Needed: a reusable tube for samples of up to 10 ml, handled by a robot and by hand.

- It stands in rack holes of 12.8 mm diameter, 38 mm deep in one rack and 70 in another. Room above the rack floor is 200 mm.
- A pipette goes in from above. Its sleeve is 8.8 mm in diameter and needs at least 0.5 mm all round; its tip reaches 224 mm.
- A soft silicone plug, 11.2 mm in diameter and 8 long, closes the mouth.
- The last drops should collect where the tip can draw them.
- Contents: aqueous and ethanol solutions, which must not pick up anything from the wall.
- It is washed and autoclaved at 121 °C.
- 240 a year with new machines.

Hole and pipette squeeze the wall from both sides. An outside of 12 mm drops into 12.8 mm holes with 0.4 mm all round. A 1 mm wall then leaves a 10 mm bore, and the 8.8 mm sleeve has 0.6 mm all round. A 1.5 mm wall would leave it only 0.1.

At 150 mm long the tube holds about 11.5 ml to the brim, and it stands 80 mm or more out of either rack for fingers and gripper. The bottom is a hemisphere of the same 1 mm wall: the last drops run to the centre, and an even wall suffers less from the heat of the autoclave.

Borosilicate 3.3 gives nothing to the samples and stands the 121 °C. The tube is made from drawn 12 mm glass tubing, closed in the flame. The mouth stays straight, and the silicone plug squeezes into it. A rim left square from cutting would be sharp: it would cut fingers and shave silicone off the plug into the sample. So the rim is melted round in the flame, drawn as a radius of 0.4 mm on both edges. The glass may draw in a little as it melts, but the bore there must stay 9.8 mm or wider, to leave the sleeve its 0.5 mm all round.

The part in CadQuery (millimetres):

```python
"""Test tube."""

import cadquery as cq

TEST_D = 12
TEST_H = 150
WALL = 1
RIM_R = 0.4  # melted round in the flame; the bore there stays 9.8 or wider

R = TEST_D / 2
ROOM_R = R - WALL


def vessel(r, bottom):
    """A round-bottomed solid of radius r, from its lowest point up to the rim."""
    return (
        cq.Workplane("XZ")
        .moveTo(0, bottom)
        .radiusArc((r, bottom + r), -r)
        .lineTo(r, TEST_H)
        .lineTo(0, TEST_H)
        .close()
        .revolve(360, (0, 0, 0), (0, 1, 0))
    )


result = vessel(R, 0).cut(vessel(ROOM_R, WALL)).faces(">Z").edges().fillet(RIM_R)
```
